- The turning part of a wheel with no axle: it runs round a fixed core and drives a removable tyre.
- Distances along the axis are from the wheel's middle plane.
- Bearings: two, 100 mm outside, 10 mm wide, outer rings 3 mm thick, inner faces 8 mm either side of the middle.
- Pinion: acetal, module 2, 23 teeth, 20° pressure angle, from -4.5 to +5 mm, its axis 23 mm from the wheel's.
- Tyre: three segments, set on from outside and bolted to each other round the hub; 105 mm bore, with three windows 120° apart on the middle plane, 10.2 mm round the rim and 12.2 mm along the axis.
- Torque 4.1 N m at most; wheel load 50 N.
- Air from dry to damp, dusty.
- Forty a year.

Pinion and centre distance call for an internal gear of 46 teeth. Cutting internal teeth needs a special machine; sintering in PA12 makes them with the rest, and the peak load is only 4.1 / 0.046 = 89 N. The gear is 12 mm wide, so the pinion stays on it with end play.

Sintering does not hold a bearing fit, so the blank has 0.5 mm of stock on the seats and ends, which are turned and bored. Between a 100 mm bearing and a 105 mm tyre there is room for a wall of 2.45 mm. Nylon that swells in damp air would let go of a press fit, so the seats are bored 0.1 mm over and the rings are bonded in. The shoulders stop at 48.7 mm radius and touch only the outer rings.

Three keys, 10 x 12 mm and 2 mm high, drive the tyre, which needs no screws into this thin wall.

The model, in CadQuery:

```python
"""Geared hub. Internal gear between two bearing seats; three keys drive the tyre. Nylon swells off a press fit, so the bearings are bonded in."""

import math
import cadquery as cq

LEAD = 0.5  # lead-in chamfers
BOND_GAP = 0.1  # on the diameter of a bonded seat
GEAR_MODULE, RING_TEETH = 2, 46
PRESSURE_ANGLE = 20
RING_BACKLASH = 0.2
BEARING_OUTSIDE, BEARING_WIDTH = 100, 10  # 6816
BEARING_Z = 8
HUB_HALF = BEARING_Z + BEARING_WIDTH
HUB_R, HUB_SHOULDER_R, RING_W = 52.5, 48.7, 12
KEY_W, KEY_L, KEY_H = 10, 12, 2
SEGMENTS = 3


def polar(r, angle):
    return r * math.cos(math.radians(angle)), r * math.sin(math.radians(angle))


def gear_outline(module, teeth, tip, root, thinner):
    """Involute teeth, the first on +x. tip and root count in modules from the pitch circle."""
    pitch_r = module * teeth / 2
    base_r = pitch_r * math.cos(math.radians(PRESSURE_ANGLE))
    tip_r, root_r = pitch_r + tip * module, pitch_r - root * module

    def involute(r):
        angle = math.acos(base_r / r)
        return math.tan(angle) - angle

    def half(r):
        return math.degrees((math.pi * module / 2 - thinner) / (2 * pitch_r) + involute(pitch_r) - involute(r))

    flank = [root_r, (root_r + tip_r) / 2, tip_r]
    wire = cq.Workplane("XY").moveTo(*polar(root_r, -half(root_r)))
    for k in range(teeth):
        turn = 360 * k / teeth
        rise = [polar(r, turn - half(r)) for r in flank]
        fall = [polar(r, turn + half(r)) for r in reversed(flank)]
        if k > 0:
            wire = wire.lineTo(*rise[0])
        wire = wire.threePointArc(*rise[1:]).lineTo(*fall[0]).threePointArc(*fall[1:])
    return wire.close()


def ring_gear_room(module, teeth):
    """What an internal gear leaves free; its tips are shortened to clear the pinion's roots."""
    return gear_outline(module, teeth, 1.25, 0.8, -RING_BACKLASH)


def seat_faces(d, start, end, shoulder_r, lead=LEAD):
    """Faces of a bored seat, as (radius, place along the axis): from its lead-in at start to its shoulder at end."""
    return [(d / 2 + lead, start), (d / 2, start + math.copysign(lead, end - start)), (d / 2, end), (shoulder_r, end)]


HUB_SEAT = seat_faces(BEARING_OUTSIDE + BOND_GAP, HUB_HALF, BEARING_Z, HUB_SHOULDER_R)

half = [(0, RING_W / 2), (HUB_SHOULDER_R, RING_W / 2), *reversed(HUB_SEAT), (HUB_R, HUB_HALF)]
hub = (
    cq.Workplane("XZ")
    .polyline(half + [(r, -z) for r, z in reversed(half)])
    .close()
    .revolve(360, (0, 0, 0), (0, 1, 0))
    .cut(ring_gear_room(GEAR_MODULE, RING_TEETH).extrude(RING_W, both=True))
)

key = (
    cq.Workplane("XY")
    .box(KEY_H + 1, KEY_W, KEY_L)
    .edges("|Z")
    .fillet(LEAD)
    .translate((HUB_R + KEY_H / 2 - 0.5, 0, 0))
)
for k in range(SEGMENTS):
    hub = hub.union(key.rotate((0, 0, 0), (0, 0, 1), 360 * k / SEGMENTS))

result = hub
```
